The outer shell of a processor water block: it hides the clamping frame, and the fitter lifts the block by it.

Datum: block centre, z from the processor lid.
1. Frame, z = 7.5 to 10.5: 87.4 x 120 mm, and 94 mm wide for y within ±25.6. Screw tips stand 0.1 mm above it at (±33.5, ±7.5/±22.5/±46.5) and (±11.5, ±51).
2. Housing: 60.4 x 95.4 mm, R8, to z = 15. Its port boss, 58 x 19.6 mm with 4 mm clipped corners, ends at z = 23.5 and must stay reachable.
3. Nuts and latches need open space at each stud, from x = ±32.3 outward and y = ±25.6 to ±43.3.
4. M3 screws come up through the frame at (±41.5, ±14.5) and reach 7.1 mm above it.
5. A round mark, 16 x 0.8 mm, goes on top.
6. Limits: 140 x 110 mm, 0.3 kg. Dry indoor air.
7. 1,000 a year; no large moulds.

At 0.3 kg, steel is out: this shape would weigh 0.7 kg. In 6061 aluminium it weighs about 0.24 kg. Without a large mould, milling from 20 mm plate in two set-ups is the way, followed by black anodising.

The outline is 127 x 98 mm, with two notches in each long side that open the nuts and latches to the driver and the finger. The notches' inner corners are R3.2, so an ordinary cutter reaches them. The long top edges are bevelled by 6 mm.

From below, stepped pockets clear frame and housing by 0.3 mm all round, and small cones clear the screw tips. A 4 mm roof remains, with a window 0.15 mm larger all round than the port boss. The top is flush with the boss at z = 23.5.

Four blind M3 threads, 8 mm deep, take the screws without breaking through the top. The mark sits in a recess 16.4 mm wide and 1 mm deep.

The model, in CadQuery:

```python
"""Cover."""

import cadquery as cq

LENGTH, WIDTH, TOP = 127, 98, 23.5
BEVEL, CLIP, EDGE = 6, 3, 0.5
NOTCH_X, NOTCH_Y0, NOTCH_Y1, NOTCH_R, FLARE = 32, 25.3, 44.3, 3.2, 2.7
BADGE_Y = -52.7
RECESS_D = 16.4
RECESS_DEEP = 1
PLAY, ROOF, TIP_ROOM = 0.3, 4, 4  # round body and frame, over the body, over the plate screws' tips
PLATE_T = 4
BOSS_L = 58
BOSS_W = 19.6
BOSS_CLIP = 4
BOSS_R = 3
BOSS_PLAY = 0.15
BODY_W = 60.4
BODY_L = 95.4
BODY_R = 8
BRIM_TOP = PLATE_T + 3.5
M3 = 3
M3_DRILL = 2.5
M3_THREAD = 8
M3_HOLE = 9.5
SIDE_SCREW_X, SIDE_SCREW_YS = 33.5, (7.5, 22.5, 46.5)  # two of them flank each stud
END_SCREW, COVER_SCREW_X, COVER_SCREW_Y = (11.5, 51), 41.5, 14.5
QUARTERS = [(1, 1), (-1, 1), (-1, -1), (1, -1)]
PLATE_SCREWS = [(i * x, j * y) for i, j in QUARTERS for x, y in (*[(SIDE_SCREW_X, y) for y in SIDE_SCREW_YS], END_SCREW)]
COVER_SCREWS = [(i * COVER_SCREW_X, j * COVER_SCREW_Y) for i, j in QUARTERS]
STUD_Y = 68.5 / 2
FRAME_W = 87.4
FRAME_L, FRAME_T, FRAME_R, RAIL_W = 120, 3, 3.5, 94
SEAT = BRIM_TOP + FRAME_T


def plan(quarter):
    """An outline that is symmetric about x and y, from the corners of one quarter."""
    half = quarter + [(-x, y) for x, y in reversed(quarter)]
    return half + [(-x, -y) for x, y in half]


def pocket(width, length, radius, top):
    """Room for a rounded block, with play all round."""
    return (
        cq.Workplane("XY")
        .rect(width + 2 * PLAY, length + 2 * PLAY)
        .extrude(top)
        .edges("|Z")
        .fillet(radius + PLAY)
    )


x, y = WIDTH / 2, LENGTH / 2
corners = [(x, NOTCH_Y0, 1.5), (NOTCH_X, NOTCH_Y0, NOTCH_R), (NOTCH_X, NOTCH_Y1, NOTCH_R), (x - BEVEL, NOTCH_Y1, 2),
           (x, NOTCH_Y1 + FLARE, 2), (x, y - CLIP, 1), (x - CLIP, y, 1)]

cover = (
    cq.Workplane("XY", origin=(0, 0, BRIM_TOP))
    .polyline(plan([(cx, cy) for cx, cy, _ in corners]))
    .close()
    .extrude(TOP - BRIM_TOP)
)
for cx, cy, r in corners:
    cover = (
        cover.edges("|Z")
        .filter(lambda e: abs(abs(e.Center().x) - cx) < 0.01 and abs(abs(e.Center().y) - cy) < 0.01)
        .fillet(r)
    )

cover = (
    cover.faces(">Z")
    .workplane(origin=(0, BADGE_Y, TOP))
    .hole(RECESS_D, RECESS_DEEP)
    .faces(">Z")
    .edges()
    .chamfer(EDGE)
)

bevels = (
    cq.Workplane("XZ")
    .pushPoints([(WIDTH / 2, TOP), (-WIDTH / 2, TOP)])
    .polygon(4, 2 * BEVEL)
    .extrude(LENGTH / 2, both=True)
)
cover = cover.cut(bevels)

# Pockets for frame and body, and the window for the boss
window = (
    cq.Workplane("XY")
    .polyline(plan([(BOSS_L / 2, BOSS_W / 2 - BOSS_CLIP), (BOSS_L / 2 - BOSS_CLIP, BOSS_W / 2)]))
    .close()
    .offset2D(BOSS_PLAY, "intersection")
    .extrude(TOP)
    .edges("|Z")
    .fillet(BOSS_R + BOSS_PLAY)
)
cover = (
    cover.cut(pocket(FRAME_W, FRAME_L, FRAME_R, SEAT))
    .cut(pocket(RAIL_W, 2 * STUD_Y, FRAME_R, SEAT))
    .cut(pocket(BODY_W, BODY_L, BODY_R, TOP - ROOF))
    .cut(window)
)

seat = cq.Workplane("XY", origin=(0, 0, SEAT))
tip = cq.Solid.makeCone(TIP_ROOM / 2, 0, TIP_ROOM / 2)
cover = (
    cover.cut(seat.pushPoints(COVER_SCREWS).circle(M3 / 2).extrude(M3_THREAD))
    .cut(seat.pushPoints(COVER_SCREWS).circle(M3_DRILL / 2).extrude(M3_HOLE))
    .cut(seat.pushPoints(PLATE_SCREWS).eachpoint(lambda loc: tip.moved(loc), True))
)

result = cover
```
